What's wanted is the large wheel of a servo's first reduction, 5 to 1. Its driver is a ten-tooth pinion, module 0.3, 20 degrees, profile shift +0.4, 9.0 mm away.

The wheel is fixed on the spigot of a small steel pinion: 3.53 mm across, cut by 11 tooth gaps, 1.5 mm long up to a shoulder. The spigot's end face runs on a fixed plastic boss; measure heights from there. The driver's teeth span -0.5 to 1.7. Another gear turns above 2.0, and the deck lies at -0.6. A fixed 6 mm post stands 11 mm from the axis.

At stall it passes 0.018 N m; free speed is 3,060 rpm. It runs in grease, and play at the servo's horn matters. 100,000 a year.

The ratio gives 50 teeth, and a shift of -0.4 cancels the driver's +0.4 so that the 9.0 mm centres hold. The tip diameter is then 15.36 mm, which passes the fixed post with 0.3 mm to spare.

Force at the rim is only 0.018 N m / 7.5 mm = 2.4 N, so free-cutting brass is enough. It is turned, reamed and hobbed, because play matters and hobbing lets me thin the teeth by just 0.04 mm.

The wheel is 1.4 mm thick on a 1.5 mm spigot. The steel therefore stands 0.1 mm proud and takes the rubbing on the boss, and the brass face stays clear. The bore is 3.5 mm, 0.03 mm under the spigot, whose tooth tips grip it like a serration. The edges of the bore and the tooth tips are broken by 0.1 mm.

CAD program (CadQuery, mm):

```python
"""First wheel. z = 0 is its lower face, 0.1 above the boss that the brief measures from."""

import math
import cadquery as cq


class Gear:
    def __init__(self, module, teeth, shift, backlash=0):
        self.module = module
        self.teeth = teeth
        self.shift = shift
        self.backlash = backlash


PRESSURE_ANGLE = 20
FAST_SHIFT = 0.4
FAST_BACKLASH = 0.04
WHEEL_1 = Gear(0.3, 50, -FAST_SHIFT, FAST_BACKLASH)
EDGE = 0.1
WHEEL_1_T = 1.4
WHEEL_1_BORE = 3.5


def polar(radius, radians):
    return radius * math.cos(radians), radius * math.sin(radians)


def tip_d(gear):
    return gear.module * (gear.teeth + 2 + 2 * gear.shift)


def root_d(gear):
    return gear.module * (gear.teeth - 2.5 + 2 * gear.shift)


def tooth_gaps(gear, thickness):
    """The gaps between involute teeth; one tooth points along +x."""
    pressure = math.radians(PRESSURE_ANGLE)
    base = gear.module * gear.teeth * math.cos(pressure) / 2
    root, outer = root_d(gear) / 2, tip_d(gear) / 2 + 0.05 * gear.module
    tooth = (math.pi / 2 + 2 * gear.shift * math.tan(pressure) - gear.backlash / gear.module) / gear.teeth

    def flank(radius, side):
        slope = math.acos(min(base / radius, 1))
        half_tooth = tooth + math.tan(pressure) - pressure - math.tan(slope) + slope
        return polar(radius, side * (math.pi / gear.teeth - half_tooth))

    middle = base + 0.4 * (outer - base)
    gap = (
        cq.Workplane("XY")
        .moveTo(*flank(root, 1))
        .lineTo(*flank(base, 1))
        .threePointArc(flank(middle, 1), flank(outer, 1))
        .lineTo(outer + gear.module, 0)
        .lineTo(*flank(outer, -1))
        .threePointArc(flank(middle, -1), flank(base, -1))
        .lineTo(*flank(root, -1))
        .close()
        .extrude(thickness)
        .val()
    )
    return (
        cq.Workplane("XY")
        .polarArray(0, 180 / gear.teeth, 360, gear.teeth)
        .eachpoint(lambda loc: gap.moved(loc))
    )


def rim(gear, thickness):
    """A wheel's rim as (radius, z), from its upper face down."""
    tip = tip_d(gear) / 2
    return [(tip - EDGE, thickness), (tip, thickness - EDGE), (tip, EDGE), (tip - EDGE, 0)]


gear = WHEEL_1
thickness = WHEEL_1_T
bore = WHEEL_1_BORE

wheel = (
    cq.Workplane("XZ")
    .polyline([
        (bore / 2, thickness - EDGE),
        (bore / 2 + EDGE, thickness),
        *rim(gear, thickness),
        (bore / 2 + EDGE, 0),
        (bore / 2, EDGE),
    ])
    .close()
    .revolve(360, (0, 0, 0), (0, 1, 0))
    .cut(tooth_gaps(gear, thickness))
)

result = wheel
```
